This lid covers six open cell cultures in one body. It lets gas in, keeps dust out, and stops splashes and condensation passing between wells. It must lift off freely and fit one way round only.

Datum: body centre, Z 0 on the bench. The body's wall is 124 × 82 mm at Z 9.5, drafted 1° inward to a 1 mm wide rim at Z 20.4; its +X corners are cut 6 mm at 45°. Six well rims, 37.4 mm outside, also end at Z 20.4, on a 3 × 2 grid of 39.12 mm. The deck lies at Z 18.4. Cover at least 6.5 mm of the wall, but stay above Z 9.5.

Another plate stands on top: its foot is 127.76 × 85.48 mm outside and 124.76 × 82.48 mm inside, floors 1.1 mm higher. Stacked plates press with 7.5 N.

Service is at 37 °C, humid, after gamma sterilising. Cultures are lit through it. Yearly need: 1,000,000.

Gas must pass where drops cannot, so the lid stands on eight 0.4 mm pads on the body's outer rim and not on the wells. Round each well a ring hangs 1 mm, reaching 0.6 mm below the rim, and gas has to turn under it. At 39.1 mm mean diameter, neighbouring rings merge into one wall.

Clear polystyrene lets the light through and bears the gamma dose. It is injection moulded with a 1.2 mm cover; rings and pads are only 0.7 mm thick, to limit sink marks.

The skirt reaches 7.6 mm down with 0.36 mm of play a side and a chamfered mouth. Its two cut corners foul the body's square ones if the lid is turned round. Weight alone holds it.

On top, a ridge 0.8 mm high fits inside the next foot with 0.25 mm a side. That foot then bears directly over the skirt.

CAD program (build123d, mm):

```python
"""Lid, drawn with Z 0 at the skirt's lower edge, which lies 12.8 above the bench once the lid is on."""

from math import radians, sqrt, tan
from build123d import *

WALL = 1.2
DRAFT = 1
SLOPE = tan(radians(DRAFT))
EDGE_R = 0.3
INSIDE_R = 0.5
ON_BASE = (Align.CENTER, Align.CENTER, Align.MIN)
BASE_L, BASE_W, CORNER_R = 127.76, 85.48, 1.6  # SBS footprint, for nests, stages and readers
FLANGE_T = 1.5  # bears a hard pinch, and stands on the lid below it in a stack
BODY_KEY = 6
COLUMNS, ROWS, PITCH = 3, 2, 39.12
LID_L, LID_W, LID_H, LID_KEY = 127, 85, 9.2, 7  # SBS lid, at the skirt's edge
CEILING_Z = LID_H - WALL
LEAD_W, LEAD_H = 0.5, 0.9  # lead-in of the skirt
RING_D, RING_T = 39.1, 0.7
RING_H, RING_DRAFT = 1, 5  # reaches 0.6 down round the well's rim, clear of it wherever the lid lies
PAD_L, PAD_T = 2.5, 0.7
PAD_H = 0.4  # the vent gap over the rims
PAD_FROM_CORNER, PAD_FROM_KEY = 5, 1
RIDGE_T, RIDGE_PLAY = 1.1, 0.25  # at its foot, inside the flange of the next plate in a stack
RIDGE_H, RIDGE_FLANK = 0.8, 35  # the sloping flank leads that flange in
RIDGE_L, RIDGE_W = BASE_L - 2 * (FLANGE_T + RIDGE_PLAY), BASE_W - 2 * (FLANGE_T + RIDGE_PLAY)
PANEL_L, PANEL_W, PANEL_H, PANEL_X = 21, 4, 0.2, 58
NIB_D, NIB_X = 1.4, -60.7  # the gate breaks off a nib in the ridge, clear of the next plate


def keyed(length, width, key, inset=0):
    """An outline with both corners of its +X end cut off, drawn in all round by inset."""
    with BuildSketch() as outline:
        Rectangle(length - 2 * inset, width - 2 * inset)
        chamfer(outline.vertices().group_by(Axis.X)[-1], key - inset * (2 - sqrt(2)))
        fillet(outline.vertices(), max(CORNER_R - inset, INSIDE_R))
    return outline.sketch


def facing_down(z):
    return -Plane.XY.offset(z)


def edges_at(part, z):
    return part.edges().filter_by_position(Axis.Z, z - 0.01, z + 0.01)


def wells():
    return GridLocations(PITCH, PITCH, COLUMNS, ROWS)


with BuildPart() as ring:
    tip_t = RING_T - 2 * RING_H * tan(radians(RING_DRAFT))
    with BuildSketch(Plane.XZ):
        Polygon(((RING_D - tip_t) / 2, CEILING_Z - RING_H), ((RING_D + tip_t) / 2, CEILING_Z - RING_H),
                ((RING_D + RING_T) / 2, CEILING_Z), ((RING_D - RING_T) / 2, CEILING_Z), align=None)
    revolve(axis=Axis.Z)

with BuildPart() as lid:
    # Cover and keyed skirt
    with BuildSketch():
        add(keyed(LID_L, LID_W, LID_KEY))
    extrude(amount=LID_H, taper=DRAFT)
    fillet(edges_at(lid, LID_H), EDGE_R)
    with BuildSketch():
        add(keyed(LID_L, LID_W, LID_KEY, WALL))
    extrude(amount=CEILING_Z, taper=DRAFT, mode=Mode.SUBTRACT)
    fillet(edges_at(lid, CEILING_Z), EDGE_R)
    foot = lid.faces().sort_by(Axis.Z)[0]
    chamfer(foot.inner_wires()[0].edges(), LEAD_W, LEAD_H, reference=foot)

    # Condensation rings, which run into each other
    with wells():
        add(ring.part)

    # Two pads at each corner stand on the plate's outer rim
    with BuildSketch(facing_down(CEILING_Z)):
        for end, back in ((-1, PAD_FROM_CORNER), (1, LID_KEY + PAD_FROM_KEY)):
            with Locations((end * (LID_L / 2 - back), 0)), GridLocations(0, LID_W - 2 * WALL - PAD_L, 1, 2):
                Rectangle(PAD_T, PAD_L)
            with Locations((end * (LID_L / 2 - WALL - PAD_L / 2), 0)), GridLocations(0, LID_W - 2 * back, 1, 2):
                Rectangle(PAD_L, PAD_T)
    extrude(amount=PAD_H, taper=DRAFT)

    # Stacking ridge, blank name panel and gate nib
    with BuildSketch(Plane.XY.offset(LID_H)):
        add(keyed(RIDGE_L, RIDGE_W, BODY_KEY))
    extrude(amount=RIDGE_H, taper=RIDGE_FLANK)
    with BuildSketch(facing_down(LID_H + RIDGE_H)):
        add(keyed(RIDGE_L, RIDGE_W, BODY_KEY, RIDGE_T))
    extrude(amount=RIDGE_H, taper=DRAFT, mode=Mode.SUBTRACT)
    with BuildSketch(Plane.XY.offset(LID_H)):
        with Locations((PANEL_X, 0)):
            SlotOverall(PANEL_L, PANEL_W, rotation=90)
    extrude(amount=PANEL_H, taper=DRAFT)
    with Locations((NIB_X, 0, LID_H)):
        Cone(NIB_D / 2 + RIDGE_H * SLOPE, NIB_D / 2, RIDGE_H, align=ON_BASE)

result = lid.part
```
